A hairpin of corrugated hose, 34.5 mm outside and 29 mm inside, carries two cables out through the top of a robot's hood and back in, and 25 holders a year are needed to grip both its ends under the hood. Taking x and height z from the turret's axis at floor level, the bend's centre is at x = 112, z = 852 in the plane y = 0, the legs are 80 mm apart, reach 135 mm down from that centre along their own line and lean 28° toward +x, and the hood's inside above is an arch of about 916 mm radius round x = -240, z = -108. The holder screws to a steel arm whose face is at y = 65, with holes at (30, 732) and (78, 716), takes a 4.2 mm tapping screw from each hood half at x = 62, y = ±42, and must bear a hand's 100 N on the loop.

The block has to follow a curved hood on top, hold two leaning sockets and meet an upright steel face. Sintered PA12 gives all that without tooling, which 25 a year would not repay, and tapping screws cut their own thread in it.

Its top is the hood's inner surface, so it supports both halves where they are screwed down. Its side at y = 65 lies flat on the arm. Pilot holes of 3.3 mm take the screws.

The sockets are 35 mm wide, which leaves 0.25 mm all round for glue. The hood's slope makes them about 20 and 33 mm deep. Below each, a 29 mm bore continues the hose's inside, so the hose stands on a ledge and the cables pass from one to the other without an edge. At the block's underside the rims of both bores are rounded by 3 mm, as the cables could chafe on sharp ones where they leave.

A 100 N push in the loop's plane, some 150 mm above, makes 15 N m. Across the 80 mm between the legs that is 190 N, under 0.1 MPa on the glue.

A push across that plane is harder, as each leg can then only bend in its socket. The same 15 N m puts about 0.3 MPa on the glue, or some 0.8 MPa if only the hose's ribs touch it, which is still little. It also tips the block about its lower edge, 193 mm below the hand, with 19 N m. The arm's two screws sit 8.5 and 17 mm from that edge, so the farther one is pulled with up to 910 N if the hood gives no help. A 16 mm screw through the 5 mm arm has 11 mm in the block, which makes 6 MPa in shear; PA12 bears over 20.

The part in CadQuery (millimetres):

```python
"""Hose block."""

import math
import cadquery as cq

WALL = 4
HOOD_TOP = 812
HOOD_APEX, HOOD_ARCH, HOOD_CROWN = -240, 920, 5000
RIDGE_DRAFT = 1
HOSE_BORE = 29
HOSE_R = 40
HOSE_LEG = 135
HOSE_LEAN = 28
HOSE_CENTRE = (112, 852)
HOSE_SOCKET = 35
WEB_Y = (0, 65)
HOSE_BLOCK_SCREWS = [(30, 732), (78, 716)]
HOOD_SCREW = (62, 42)

HUB_Z = HOOD_TOP - HOOD_ARCH
CROWN_Y = -HOOD_CROWN * math.sin(math.radians(RIDGE_DRAFT))
CROWN_R = HOOD_ARCH - HOOD_CROWN * math.cos(math.radians(RIDGE_DRAFT))


def crown(y, wall=0):
    """The crown's distance from the hub's axis, at y from the ridge."""
    return CROWN_R + math.sqrt((HOOD_CROWN - wall) ** 2 - (y - CROWN_Y) ** 2)


def under_crown(wall, half=100):
    """The space below the hood's crown, on both sides of the ridge."""
    plane = cq.Plane(origin=(HOOD_APEX, 0, HUB_Z), xDir=(0, 1, 0), normal=(1, 0, 0))
    return (
        cq.Workplane(plane)
        .lineTo(0, crown(0, wall))
        .threePointArc((half / 2, crown(half / 2, wall)), (half, crown(half, wall)))
        .lineTo(half, 0)
        .close()
        .revolve(360, (0, 0), (1, 0))
        .mirror("XZ", union=True)
    )


def on_crown(x, y):
    """Where a vertical line leaves the hood, and the hood's normal there."""
    r, run = crown(abs(y)), x - HOOD_APEX
    rise = math.sqrt(r ** 2 - run ** 2)
    outward = r - CROWN_R
    normal = (outward * run / r, math.copysign(abs(y) - CROWN_Y, y), outward * rise / r)
    return (x, y, HUB_Z + rise), normal


def drill(at, out, d, depth):
    """What one blind hole takes away."""
    tool = (
        cq.Workplane("XZ")
        .polyline([(0, 1), (0, -depth - 0.3 * d), (d / 2, -depth), (d / 2, 1)])
        .close()
        .revolve(360, (0, 0), (0, 1))
    )
    return cq.Workplane(obj=tool.val().moved(cq.Plane(origin=at, normal=out).location))


def make_hose_block():
    """Holds both ends of the hose, and the hood's halves, from below."""
    top, bottom = -60, -HOSE_LEG - 18
    y0, y1 = -56, WEB_Y[1]
    block = (
        cq.Workplane("XY", origin=(0, 0, top))
        .moveTo(0, (y0 + y1) / 2)
        .rect(136, y1 - y0)
        .extrude(bottom - top)
        .pushPoints([(HOSE_R, 0), (-HOSE_R, 0)])
        .cboreHole(HOSE_BORE, HOSE_SOCKET, HOSE_LEG + top)
        .faces("<Z")
        .edges("%CIRCLE")
        .fillet(3)  # the cables leave over these rims
        .rotate((0, 0, 0), (0, 1, 0), HOSE_LEAN)
        .translate((HOSE_CENTRE[0], 0, HOSE_CENTRE[1]))
        .intersect(under_crown(WALL))
    )
    for x, z in HOSE_BLOCK_SCREWS:
        block = block.cut(drill((x, WEB_Y[1], z), (0, 1, 0), 3.3, 16))
    for hand in (1, -1):
        at, out = on_crown(HOOD_SCREW[0], hand * HOOD_SCREW[1])
        block = block.cut(drill(at, out, 3.3, 20))
    return block


result = make_hose_block()
```
